Wet nitrogen, about 260 l/min, has to leave a PVC drain box and reach the building's exhaust without carrying spray along.

Lengths in mm run rearward from the rear face of a splash baffle inside the box; heights count from the pipe's axis.
- The baffle has a round socket, 48.5 across and 2 deep, for the pipe's front end. Spray comes from in front of it.
- The box's rear wall spans 41 to 47, with a hole of 48.5.
- The box's cover is 30 above the axis, and water stands up to 42 below it.
- The cabinet's back panel spans 345 to 357, with a hole of 49. The pipe must stand 40 out of it.
- The building connects with 1-1/2 inch Schedule 40 fittings, for 48.3 outside.

Joints with baffle and box must be tight. 200 a year.

Building fittings and the PVC box settle most of it: 1-1/2 inch Schedule 40 PVC pipe, 48.3 outside with a 3.7 mm wall, welded in. It is sawn to 399 mm, from the bottom of the baffle's socket to 40 mm behind the cabinet.

What remains is how gas gets in and spray doesn't. An open front end would face the splashes, so the baffle's socket closes it. Instead I cut away the pipe's top inside the box, from 4 to 38 mm behind the baffle, down to 12 mm above the axis. Gas must go round the baffle and rise to that mouth, and drops fall back on the way. The lip stands 12 + 42 = 54 mm above the water.

The mouth is 33 mm wide inside and 34 mm long, about 1,120 mm² against 1,310 in the bore, so the gas enters at only 4 m/s. A full ring of pipe stays at either end of it for the welded joints.

The model, in CadQuery:

```python
"""Exhaust pipe. Inside the box it is open only on top.

z runs rearward from its front end, which lies 2 mm in front of the baffle's rear face; y is up.
"""

import cadquery as cq

DEPTH = 860
BOX_Y = 500
BOX_T = 6
BOX_HOUSED = 2
PIPE, PIPE_WALL, PIPE_OUT = 48.3, 3.7, 40  # 1-1/2 in Schedule 40
EXHAUST_Y, EXHAUST_LIP, EXHAUST_MOUTH = BOX_Y + BOX_T / 2 - BOX_HOUSED, 12, (6, 40)  # the lip above the pipe's axis, the mouth along it

mouth = cq.Workplane("XY", origin=(-PIPE / 2, EXHAUST_LIP, EXHAUST_MOUTH[0])).box(
    PIPE, PIPE - EXHAUST_LIP, EXHAUST_MOUTH[1] - EXHAUST_MOUTH[0], centered=False
)

result = (
    cq.Workplane("XY")
    .circle(PIPE / 2)
    .circle(PIPE / 2 - PIPE_WALL)
    .extrude(DEPTH + PIPE_OUT - EXHAUST_Y)
    .cut(mouth)
)
```
